Front shell of a robot's turning head, indoors, 10,000 a year, leant on with 50 N. Datum: its centre; x sideways, y back, z up.

- **Skin:** turned about x, radius 52.4, falling on an 88 mm arc to flat ends at x ±52.5. Floor at z −42.2.
- **Rear shell:** meets at y 0; screws from behind at x ±44, z 14 and −28. The upper pair also clamps 2 mm mask lugs.
- **Neck:** 28 mm boss through the floor; flange 36 x 32, z −39.4 to −37.2. Its lug, front face y −16, takes screws at x ±7, z −32.7.
- **Stop:** radii 14.3 to 17.8, top z −39.6, meets the floor's edge at y 0 with 2.4 N m.
- **Ears:** 5.3 mm stubs at z 0, 3 mm keys at z −24, held in the seam.
- **Visor:** covers x ±47.5 above z 22 mid-face, −2.5 at x 41.
- **Nose:** 18.85 mm stem at z 4.5.

The shell has to join many neighbours and still leave the mould from front to back, so nearly every feature runs along y. It is ABS, with 2 mm walls and 2.6 mm ends and floor.

The floor's edge is also the head's stop: 2.4 N m at 16 mm is 150 N on 3.5 x 2.6 mm, or about 16 MPa.

Hooks beside and over the neck flange take a push down and tilt, and the floor under the flange takes lift. The play is about 0.2 mm at the seam, but draft narrows it to 0.05 mm above the flange's front edge and 0.03 mm below it, so a flange moulded 0.1 mm too thick goes in tight there. The two neck screws keep the head from sliding off forwards.

Four 5.4 mm bosses take the rear screws, braced by webs. The lower two reach 1 mm past the joint and locate the rear shell; the upper two stop at it, to leave room for the mask's lugs. Half-round notches in the seam trap the ears' stubs. The top is cut away 0.2 mm clear of the visor.

CAD program (CadQuery, mm):

```python
"""Head front."""

import math
import cadquery as cq

X, Y, Z = cq.Vector(1, 0, 0), cq.Vector(0, 1, 0), cq.Vector(0, 0, 1)
SIDES = (1, -1)  # the robot's left and right; it looks along -y
FAR = 200
WALL = 2.0
GAP = 0.2
PIN_DRAFT = 0.75
RIB_DRAFT = 0.6
PILOT = 2.05
PILOT_DEPTH = 15
BOSS = 5.4
NEST = 1.0
NECK_Z = 197.2
THRUST_D = 28
FLANGE = (36, 32, 2.2)
FLANGE_Z = 3.4
NECK_SCREW = (7, 4.5)
HEAD_Z, HEAD_R, HEAD_ARC, HEAD_END, HEAD_FLOOR = 240, 52.4, 88, 52.5, -42.2
FLAT_WALL = 2.6  # of the head's ends and floor
VISOR_HALF = 47.5
VISOR_BACK = 30.2
GOGGLE = [(0, 22), (7, 21), (14, 17), (24, 8.5), (34, 0.5), (41, -2.5), (45.5, -1), (VISOR_HALF, 4)]  # the visor's lower edge, x and z
HEAD_SCREW_X, HEAD_SCREW_Z = 44, (14, -28)
EAR_KEY_Z, FACE_BOSS_END = -24, -12
NOSE_Z = 4.5
NOSE_HOLE = 19
EAR_STUB = 5.4


def tan(degrees):
    return math.tan(math.radians(degrees))


def peg(start, way, length, d, draft=RIB_DRAFT):
    """A round post or cored hole, d across at its start, that widens along way by its draft."""
    start = cq.Vector(start)
    if draft:
        return cq.Solid.makeCone(d / 2, d / 2 + length * tan(draft), length, start, way)
    return cq.Solid.makeCylinder(d / 2, length, start, way)


def pilot(mouth, way, depth=PILOT_DEPTH, d=PILOT):
    """The cored hole for a tapping screw: it narrows by its draft, and is d across where the thread grips."""
    return peg(mouth, way, depth, d + 0.1, -PIN_DRAFT)


def block(xs=(-FAR, FAR), ys=(-FAR, FAR), zs=(-FAR, 2 * FAR)):
    return cq.Solid.makeBox(*(abs(b - a) for a, b in (xs, ys, zs)), cq.Vector(min(xs), min(ys), min(zs)))


def rib(xs, ys, zs, draft=RIB_DRAFT):
    """A drafted block. Its y span runs from tip to root; the other two spans hold at the tip."""
    (x0, x1), (z0, z1), ends = sorted(xs), sorted(zs), []
    for y, more in zip(ys, (0, abs(ys[1] - ys[0]) * tan(draft))):
        corners = [
            (x0 - more, y, z0 - more),
            (x0 - more, y, z1 + more),
            (x1 + more, y, z1 + more),
            (x1 + more, y, z0 - more),
        ]
        ends.append(cq.Wire.makePolygon(corners, close=True))
    return cq.Solid.makeLoft(ends, True)


def group(solids):
    return cq.Workplane().newObject(solids)


def both(x, y, z):
    return [cq.Vector(s * x, y, z) for s in SIDES]


NECK_SEATS = both(NECK_SCREW[0], -FLANGE[1] / 2, FLANGE_Z + FLANGE[2] + NECK_SCREW[1])


def lemon(radius, arc, inset=0.0, half=56):
    """An arc turned about the ears' axis; the turn starts and ends underneath."""
    end = radius - arc + math.sqrt((arc - inset) ** 2 - half ** 2)
    return (
        cq.Workplane("XZ")
        .moveTo(-half, -end)
        .threePointArc((0, inset - radius), (half, -end))
        .lineTo(half, 0)
        .lineTo(-half, 0)
        .close()
        .revolve(360, (0, 0, 0), (1, 0, 0))
    )


def skull(inset=0.0):
    """The front half of the head as a solid, with its flat ends and floor. It runs on past the seam."""
    past, flat = 0.5 + inset / 4, inset * FLAT_WALL / WALL
    xs, zs = (flat - HEAD_END, HEAD_END - flat), (HEAD_FLOOR + flat, 70)
    limits = cq.Workplane(obj=rib(xs, (0, -70), zs, -RIB_DRAFT)).union(block(xs, (0, past), zs))
    return lemon(HEAD_R, HEAD_ARC, inset).intersect(limits)


def goggle(ys, more=0.0):
    """All that lies above the visor's lower edge, between two y."""
    edge = [(x * (VISOR_HALF + more) / VISOR_HALF, z - more) for x, z in GOGGLE]
    return (
        cq.Workplane("XZ", origin=(0, max(ys), 0))
        .spline([(-x, z) for x, z in edge[:0:-1]] + edge)
        .lineTo(edge[-1][0], 80)
        .lineTo(-edge[-1][0], 80)
        .close()
        .extrude(max(ys) - min(ys))
    )


def under_visor(more=GAP):
    """The top of a head shell, which is open under the visor."""
    return block((-VISOR_HALF - more, VISOR_HALF + more), (3, -70), (VISOR_BACK - more, 80))


HEAD_BOSSES = [p for z in HEAD_SCREW_Z for p in both(HEAD_SCREW_X, 0, z)]
NECK_BOSSES = [p + Z * (NECK_Z - HEAD_Z) for p in NECK_SEATS]


def head_fittings():
    """Hooks that take the spigot's flange, and webs from the screw bosses to the ends and the underside of the head."""
    flange_top, ys = NECK_Z - HEAD_Z + FLANGE_Z + FLANGE[2], (0, -50)
    hooks = [rib((s * (FLANGE[0] / 2 + 0.22), s * (FLANGE[0] / 2 + 1.8)), ys, (HEAD_FLOOR - 5, flange_top + 1.7)) for s in SIDES]
    hooks += [rib((s * (THRUST_D / 2 - 2), s * (FLANGE[0] / 2 + 1)), ys, (flange_top + 0.22, flange_top + 1.8)) for s in SIDES]
    webs = [rib((p.x, p.x * 1.3), (-3, -50), (p.z - 0.7, p.z + 0.7)) for p in HEAD_BOSSES]
    return hooks + webs + [rib((p.x - 0.7, p.x + 0.7), (-3, -50), (HEAD_FLOOR, p.z)) for p in HEAD_BOSSES[2:]]


def head_openings():
    """For the ears' stubs and keys, and for the neck."""
    ears = [peg((s * (HEAD_END - 4), 0, z), X * s, 6, d + 0.25, 0) for s in SIDES for z, d in ((0, EAR_STUB), (EAR_KEY_Z, 3))]
    return ears + [peg((0, 0, HEAD_FLOOR - 1), Z, 4, THRUST_D + 0.3, 0)]


room = skull(WALL).cut(
    group(
        [peg(p, -Y, 50, BOSS, PIN_DRAFT) for p in HEAD_BOSSES]
        + [peg(p, -Y, 30, BOSS) for p in NECK_BOSSES]
        + head_fittings()
    )
)

shell = (
    skull()
    .cut(room)
    .cut(block(ys=(0, FAR)))
    .union(group([peg(p + Y * NEST, -Y, NEST, BOSS - 0.02) for p in HEAD_BOSSES[2:]]))
    .cut(goggle((-70, FACE_BOSS_END), GAP))
    .cut(under_visor())
    .cut(group(head_openings() + [peg((0, -40, NOSE_Z), -Y, 20, NOSE_HOLE + 0.1, 0)]))
    .cut(
        group(
            [pilot(p + Y * NEST, -Y, 11 if p.z > 0 else PILOT_DEPTH) for p in HEAD_BOSSES]
            + [pilot(p, -Y, 19) for p in NECK_BOSSES]
        )
    )
)

result = shell
```
